- One of two screws that raise a pipe cradle. It hangs from the cradle and doesn't turn; a nut on the trolley turns round it.
- Heights are from the floor. The cradle's underside moves between 365 and 585 mm.
- The cradle has an M20 thread, 25 mm deep, in its underside.
- The nut's thread is 36 mm with 4 mm pitch, from 255 to 305 mm. Below it the nut is bored to 46 mm.
- Upper stop: a washer of 44 x 4 mm under an M12 x 25 bolt, on the screw's lower end, meets the end of the nut's thread at full height.
- Nothing may touch the floor at the lowest position.
- Load: 5,000 N of pressure; it must hold without a brake.
- 180 a year, among slag and dust.

The stop sets the length. With the cradle at 585 mm the lower end must be at 255, so the screw is 330 mm long under its shoulder. At the lowest position it ends at 35 mm, and washer and bolt head still clear the floor by 23 mm.

The top 50 mm stay unthreaded. The nut never gets there: at the lowest position its top is 60 mm under the cradle.

The load passes through the shoulder round the M20 stud, not through the stud's thread. A 4 mm relief at the stud's root lets the shoulder seat fully. The stud is 24 mm long, just short of the cradle's thread.

Raising the cradle would unscrew a stud that is only turned in by hand: at 5,000 N the nut drags the screw round with about 18 N m, and the shoulder's friction under that load holds only about 10. So the stud goes in with threadlocker and is tightened to 120 N m, by a pipe wrench on the plain 50 mm, pulled with 200 N at 600 mm from the axis. That presses the shoulder home with about 30 kN, whose friction there holds some 60 N m.

On a thread core of about 31 mm, 5,000 N is under 7 MPa. The thread climbs at 2°, well below the friction angle, so it holds by itself.

It is C45, turned and threaded between chuck and tailstock, with a blind M12 thread in its lower end.

The model, in build123d:

```python
"""Jack screw; z = 0 is its shoulder, which meets the cradle's underside."""

from functools import cache
from build123d import *

DOWN = (0, 0, -1)
RIGHT = (1, 0, 0)
BACK = (0, 1, 0)


def shifted(points, way, by):
    return [tuple(p + w * by for p, w in zip(point, way)) for point in points]


PITCH = {3: 0.5, 4: 0.7, 5: 0.8, 6: 1, 8: 1.25, 10: 1.5, 12: 1.75, 16: 2, 20: 2.5}
PIPE_Z = 700
DECK_Z = (120, 235)
CRADLE_UP = 150
JACK_THREAD = (36, 4)
JACK_PLATE_T = 15
JACK_Z = DECK_Z[1] + JACK_PLATE_T
JACK_THREAD_Z = 5
CRADLE_Z = (-265, -100)
JACK_SCREW_L = PIPE_Z + CRADLE_Z[0] - (JACK_Z + JACK_THREAD_Z - CRADLE_UP)


def stud(d, length, relief=4):
    """A threaded end that stands on z = 0, from its relief at the shoulder to its tip."""
    root = d / 2 - 0.7 * PITCH[d]
    return [(root, 0), (root, relief), (d / 2, relief), (d / 2, length, PITCH[d] / 2), (0, length)]


JACK_SCREW_PROFILE = [(0, -JACK_SCREW_L), (JACK_THREAD[0] / 2, -JACK_SCREW_L, 2.5), (JACK_THREAD[0] / 2, 0, 1), *stud(20, 24)]  # the stud goes in with threadlocker, at 120 N m


def facing(point, way):
    """A place at the point whose z axis points the given way."""
    return Plane(point, x_dir=BACK if abs(way[0]) > 0.9 else Vector(RIGHT) - Vector(way) * way[0], z_dir=way).location


def boss(points, way, d, length, mode=Mode.ADD):
    """Cylinders that stand on the points and rise the given way; a negative length sinks them."""
    with Locations(*(facing(p, way) for p in shifted(points, way, length / 2))):
        Cylinder(d / 2, abs(length), mode=mode)


def drill(points, way, d, depth):
    """Holes into a face that looks the given way."""
    boss(points, way, d, -depth, Mode.SUBTRACT)


def tap_blind(points, way, m, depth):
    """Blind threads, with the tapping drill three pitches deeper."""
    drill(points, way, m, depth)
    drill(points, way, tapping_drill(m), depth + 3 * PITCH[m])


def tapping_drill(m):
    return round(m - PITCH[m] + 0.01, 1)


def outline(*corners, mode=Mode.ADD):
    """A closed figure in the open sketch; a corner's third number is its radius."""
    flat = [c[:2] for c in corners]
    area = sum(a[0] * b[1] - b[0] * a[1] for a, b in zip(flat, flat[1:] + flat[:1]))
    with BuildSketch(mode=Mode.PRIVATE) as figure:
        Polygon(*(flat if area > 0 else flat[::-1]), align=None)
        for u, v, radius in (c for c in corners if len(c) > 2):
            fillet(figure.vertices().sort_by_distance((u, v, 0))[0], radius)
    add(figure.sketch, mode=mode)


def chamfered(profile):
    """The corners of a turned section, with each third number cut as a chamfer."""
    points = []
    for before, corner, after in zip(profile[-1:] + profile, profile, profile[1:] + profile[:1]):
        here = Vector(corner[:2])
        ends = [here + (Vector(p[:2]) - here).normalized() * corner[2] for p in (before, after)] if len(corner) > 2 else [here]
        points += [(p.X, p.Y) for p in ends]
    return points


def turned(profile, mode=Mode.ADD):
    """Revolves a section about z."""
    with BuildSketch(Plane.XZ, mode=Mode.PRIVATE) as section:
        outline(*chamfered(profile))
    revolve(section.sketch, Axis.Z, mode=mode)


@cache
def make_jack_screw():
    with BuildPart() as screw:
        turned(JACK_SCREW_PROFILE)
        tap_blind([(0, 0, -JACK_SCREW_L)], DOWN, 12, 24)
    return screw.part


result = make_jack_screw()
```
